Air from a vacuum robot's dust bin has to reach the fan's inlet, which faces up. Take the fan's axis and the top of its ABS cover plate as zero, y forward. The inlet is 22 mm in diameter, in a neck 24.4 mm wide that ends just below zero. The bin's back wall is 43.2 mm ahead and leans by 1°; its outlet is 63 × 11 mm, centred at z 6. Between wall and duct goes a foam frame, 4 mm wide and squeezed to 2 mm. The plate's front edge, turned down to z -4, carries the frame's lower side. The housing's deck is at z 17.9. The joint to the plate must be tight at 1.5 kPa and never has to open. When the bin is out, a 5.6 mm rod must not get through to the fan. 100,000 a year.

The duct is a hood, open below and in front, injection-moulded in ABS so that it can be welded to the plate: no seal, no screws.

Inside it is 12 mm high. It runs from a 64 mm wide mouth to a bow of 18 mm radius round the inlet, so the air can also enter from the sides and behind. Its top is at z 16, clear of the deck.

A flange above and beside the mouth gives the foam frame 4 mm to sit on, and leans by the same 1° as the bin, so the foam is squeezed evenly.

Ten upright bars in the mouth, 6 mm apart, keep fingers out, but only with their lower ends held by the plate. They taper from 1.2 mm at the roof, and the widest slot is 5.05 mm. With free ends they don't stop the 5.6 mm rod. Where it slides in along the plate, 9.2 mm below the roof, two bars need only bend aside by 0.3 mm each, which takes about 1.6 N a bar (ABS, 2,300 MPa). So the plate's designer is asked for a rib across the mouth, 1 mm high and 2 mm thick, from y 36 to 38, with a notch for each bar's end. The notches are 1.2 mm wide, flared to 1.8 mm at the top to lead the bars in. The plate doesn't have this rib yet, and until it does, the rod gets through, so it must be there before the duct is made. The bars reach down to the plate and are 0.95 mm wide there, which leaves 0.12 mm of play on each side. Held at both ends, a bar gives most about halfway down. The rod needs 0.33 mm from each bar there, and that takes some 20 N a bar, play included. A hard push is still to be tested.

The walls lean by 3.5°, because mould steel closes on steel at the mouth and would scrape if it were upright.

CAD program (build123d, mm):

```python
"""Fan duct. The origin is on the fan's axis; the top of the cover plate, the brief's zero, is at z 44.4 here."""

import math
from build123d import *

THIN = 1.6
RIB = 1.2
DRAFT = 0.6
ROOT_R, RIB_ROOT_R = 0.8, 0.5  # inside, where the walls meet the roof, and at the roots of the bars
GASKET_W = 4.0
BIN_DRAFT = 1.0
FAN_TOP_Z = 42.8
MOUTH_Y, MOUTH, HOOD_BOW = 41.2, (64.0, 12.0), 140.0  # the duct's bow round the fan's eye in degrees
GRILLE_BARS, GRILLE_PITCH, GRILLE_Y = 10, 6.0, (35.0, 39.0)  # in the duct's mouth: they keep fingers from the impeller while the bin is out, but only once the plate has a notched rib that holds their ends


def tan(degrees):
    return math.tan(math.radians(degrees))


MOUTH_Z = FAN_TOP_Z + THIN + MOUTH[1] / 2


def outline(*corners):
    """A polygon; a third number rounds that corner."""
    with BuildSketch() as sketch:
        Polygon(*(corner[:2] for corner in corners), align=None)
        for x, y, *radius in corners:
            if radius:
                fillet(sketch.vertices().sort_by_distance((x, y, 0))[0], radius[0])
    return sketch.sketch


def panel(x0, y0, x1, y1, radius=0.0, grow=0.0):
    """A rectangle between two corners, grown all round."""
    with BuildSketch() as sketch:
        with Locations(((x0 + x1) / 2, (y0 + y1) / 2)):
            size = abs(x1 - x0) + 2 * grow, abs(y1 - y0) + 2 * grow
            RectangleRounded(*size, radius + grow) if radius else Rectangle(*size)
    return sketch.sketch


def link(a, b, width):
    """A bar with round ends on two points."""
    with BuildSketch() as sketch:
        with Locations(((a[0] + b[0]) / 2, (a[1] + b[1]) / 2)):
            SlotCenterToCenter(math.dist(a, b), width, rotation=math.degrees(math.atan2(b[1] - a[1], b[0] - a[0])))
    return sketch.sketch


def pad(sketch, z0, z1, draft=DRAFT, mode=Mode.ADD):
    """Extrudes faces from z0 to z1; they narrow toward z1 by the draft."""
    faces = [face for item in (sketch if isinstance(sketch, list) else [sketch]) for face in item.faces()]
    prisms = [Solid.extrude(Pos(0, 0, z0) * face, (0, 0, z1 - z0)) for face in faces]
    if draft:
        neutral = Plane((0, 0, z0), z_dir=(0, 0, z1 - z0))
        prisms = [prism.draft([side for side in prism.faces() if abs(side.normal_at().Z) < 0.5], neutral, draft) for prism in prisms]
    return add(prisms, mode=mode)


def across(sketch, x0, x1, mode=Mode.ADD):
    """Extrudes a profile of (y, z) along x."""
    return extrude(Plane.YZ.offset(x0) * sketch, x1 - x0, dir=(1, 0, 0), mode=mode)


def level(edges, *heights):
    """Those edges that lie at one of these heights."""
    return edges.filter_by(lambda edge: any(abs((edge @ 0.3).Z - z) + abs((edge @ 0.6).Z - z) < 0.001 for z in heights))


SHUT_OFF = 3.5


def hood_outline(grow=0.0, mouth=MOUTH_Y):
    """From the bin's outlet to the fan's eye; grow 0 is the inside of its wall."""
    x, r = MOUTH[0] / 2 + grow, 18 + grow
    with BuildSketch() as sketch:
        with BuildLine():
            bow = CenterArc((0, 0), r, 270 - HOOD_BOW / 2, HOOD_BOW)
            knee = (bow @ 1).Y + (x - (bow @ 1).X) * tan(HOOD_BOW / 2)
            Polyline(bow @ 1, (x, knee), (x, mouth), (-x, mouth), (-x, knee), bow @ 0)
        make_face()
    return sketch.sketch


def mouth_face(z):
    """The duct's mouth leans as the bin's back does."""
    return MOUTH_Y - (z - MOUTH_Z) * tan(BIN_DRAFT)


def hood_room():
    """The room inside the duct, carried on past its mouth."""
    base = FAN_TOP_Z + THIN
    with BuildPart() as room:
        pad(hood_outline(0, MOUTH_Y + 3), base, base + MOUTH[1], SHUT_OFF)
        fillet(level(room.edges(), base + MOUTH[1]), ROOT_R)
    return room.part


base, frame_x = FAN_TOP_Z + THIN, MOUTH[0] / 2 + GASKET_W
roof = base + MOUTH[1]
with BuildPart() as duct:
    pad(hood_outline(THIN, MOUTH_Y + 4), base, roof + THIN, SHUT_OFF)  # its walls lean as the steel that shuts on their ends must
    fillet(level(duct.edges(), roof + THIN), ROOT_R + THIN)
    pad(panel(-frame_x, MOUTH_Y - 2, frame_x, MOUTH_Y + 1), base, roof + GASKET_W, BIN_DRAFT)
    add(hood_room(), mode=Mode.SUBTRACT)
    across(outline((mouth_face(40), 40), (50, 40), (50, 70), (mouth_face(70), 70)), -50, 50, Mode.SUBTRACT)
    with BuildSketch() as grille:
        with GridLocations(GRILLE_PITCH, 0, GRILLE_BARS, 1):
            add(link((0, GRILLE_Y[0]), (0, GRILLE_Y[1]), RIB))
    pad(grille.sketch, roof, base)
    fillet(level(duct.edges(Select.LAST), roof), RIB_ROOT_R)

result = duct.part
```
